- Carries 400 A from an overhead line's lug to the blade of an outdoor disconnector; 10 kA for 3 s in a fault. A whole pole may have 100 micro-ohms.
- Datum: the fixed post's axis, plus toward the line and minus toward the blade.
- It lies flat on a 54 mm long seat, held by M8 screws at -18 and +18 mm. A sheet hood lies on top from 0 to +30 mm.
- Two sprung leaves, 40 mm wide, grip it from above and below at -62 mm, on a thickness of 4 mm; their tips reach -52 mm. They arrive from the left, seen from above with the line behind, with their contact beads 3 mm apart. The leaves' spacer comes as near as -74 mm.
- The line's lug has two M12 bolts at 44.45 mm, with 24 mm washers. They hang down beside the post's cap, radius 35 mm.
- Loads: 200 N line pull; 420 N sideways at the leaves, if frozen.
- 4,500 a year, for 25 years outdoors.

One flat bar of copper ETP serves as tongue, seat and terminal, so there is no joint inside it to add resistance. It is laser cut to 185 x 40 x 4 mm and tinned.

The section of 160 mm² carries 400 A at 2.5 A/mm². The lug shares the current at its own holes; beside the 9 mm screw holes 124 mm² is left. There 10 kA is 81 A/mm², which in 3 s heats the copper from 75 to about 220 °C.

The tongue ends at -70 mm, 8 mm beyond the line where the leaves bear and 4 mm short of their spacer. A square 4 mm edge would scrape the beads, which stand 3 mm apart. The left edge is therefore milled on both faces, at 12° down to 1 mm, and wedges the leaves open. The bevel is 25 mm long, more than the 18 mm that the leaves cover.

The lug's holes are 14 mm, at 53 and 98 mm, and take bolts at 44.45 mm. At 53 mm, the inner bolt's shank clears the cap by 53 - 6 - 35 = 12 mm.

The model, in FreeCAD:

```python
"""Fixed contact."""

import math
import FreeCAD as App
import Part
from FreeCAD import Vector


def tan(degrees):
    return math.tan(math.radians(degrees))


CLEAR = {5: 5.5, 6: 6.6, 8: 9, 10: 11, 12: 14}
CORNER_R = 1
CAP_BOLTS = 36
BLADE_W = 40
BLADE_T = 4
TERMINAL_BOLTS = 45
TERMINAL_END = 17
BEVEL_LAND, BEVEL_ANGLE, BEVELLED = 1, 12, 25  # lead-in on the tongue's left edge, where the leaves arrive
TONGUE_L, TERMINAL_L = 70, 115


def bevel_width(thickness):
    return (thickness - BEVEL_LAND) / 2 / tan(BEVEL_ANGLE)


def bevels(thickness):
    """Section of the two wedges that come off a bar's edge; the origin lies in the middle of that edge, and x points into the bar."""
    wedges = []
    for side in (1, -1):
        points = [
            Vector(0, 0, side * BEVEL_LAND / 2),
            Vector(bevel_width(thickness), 0, side * thickness / 2),
            Vector(0, 0, side * thickness / 2),
        ]
        wedges.append(Part.Face(Part.makePolygon(points + points[:1])))
    return wedges


TONGUE_EDGE = Vector(-BLADE_W / 2, -TONGUE_L, BLADE_T / 2)


def fixed_contact_blank():
    blank = Part.makeBox(BLADE_W, TONGUE_L + TERMINAL_L, BLADE_T, Vector(-BLADE_W / 2, -TONGUE_L, 0))
    corners = [e for e in blank.Edges if abs(e.Length - BLADE_T) < 1e-6]
    blank = blank.makeFillet(CORNER_R, corners)
    holes = [Part.makeCylinder(CLEAR[8] / 2, BLADE_T, Vector(0, y, 0)) for y in (-CAP_BOLTS / 2, CAP_BOLTS / 2)]
    holes += [
        Part.makeCylinder(CLEAR[12] / 2, BLADE_T, Vector(0, TERMINAL_L - TERMINAL_END - k * TERMINAL_BOLTS, 0))
        for k in (0, 1)
    ]
    return blank.cut(holes)


contact = fixed_contact_blank()
contact = contact.cut([w.translated(TONGUE_EDGE).extrude(Vector(0, BEVELLED, 0)) for w in bevels(BLADE_T)])

result = contact
Part.show(result)
```
